Behind the curved control panel of a laboratory stirrer sit two red digital readouts, together 92 × 13 mm, and three red lamps at their left. They need a cover that lets their light out, hides everything else when dark, and keeps liquid off. It lies on a ledge round an opening of about 99.5 × 15.5 mm in the casting, on a surface curved to roughly 350 mm radius from front to back, and a face film with an opening of 100 × 16 mm on the same centre is stuck over it. The readouts' faces come within about 1.5 mm of the ledge's level. Quantity: 15,000 a year.

Red light is all that has to pass, so the cover is dark red polyester: lit segments show through, and the board behind disappears.

It is cut flat on a steel-rule die and bent in place. At 0.75 mm the bend strains it by 0.375 / 350 = 0.11%, which glue on the ledge holds easily. A moulded, curved lens would need a tool of its own and gain nothing.

The outline is 104 × 20 mm. That puts 2 mm under the face film on every side, for the seal, and about as much on the ledge, for the glue. Corners have a 0.6 mm radius. Nothing projects from the back, so the readouts can sit close behind and stay legible from an angle.

CAD program (CadQuery, mm):

```python
"""Window, drawn bent as it lies in the panel, with y to the rear and z outward.

The centre of the opening is at x = 11, y = 33. The panel's face touches z = 0 at y = 0,
and the cover's top lies under it by the face film's 0.5 mm.
"""

import cadquery as cq

HALF_W = 79
PANEL_R = 350
PANEL_X = 11
FILM = 0.5
WINDOW, WINDOW_S, WINDOW_LAP, WINDOW_T = (100, 16), 33, 2, 0.75


def window_outline(grow=0):
    return (
        cq.Sketch()
        .push([(PANEL_X, WINDOW_S)])
        .rect(WINDOW[0] + 2 * grow, WINDOW[1] + 2 * grow)
        .reset()
        .vertices()
        .fillet(0.6)
        .reset()
    )


outline = window_outline(WINDOW_LAP)
top = FILM
bottom = FILM + WINDOW_T

part = (
    cq.Workplane("YZ")
    .center(0, -PANEL_R)
    .circle(PANEL_R - top)
    .circle(PANEL_R - bottom)
    .extrude(HALF_W, both=True)
    .intersect(cq.Workplane("XY").placeSketch(outline).extrude(20, both=True))
)

result = part
```
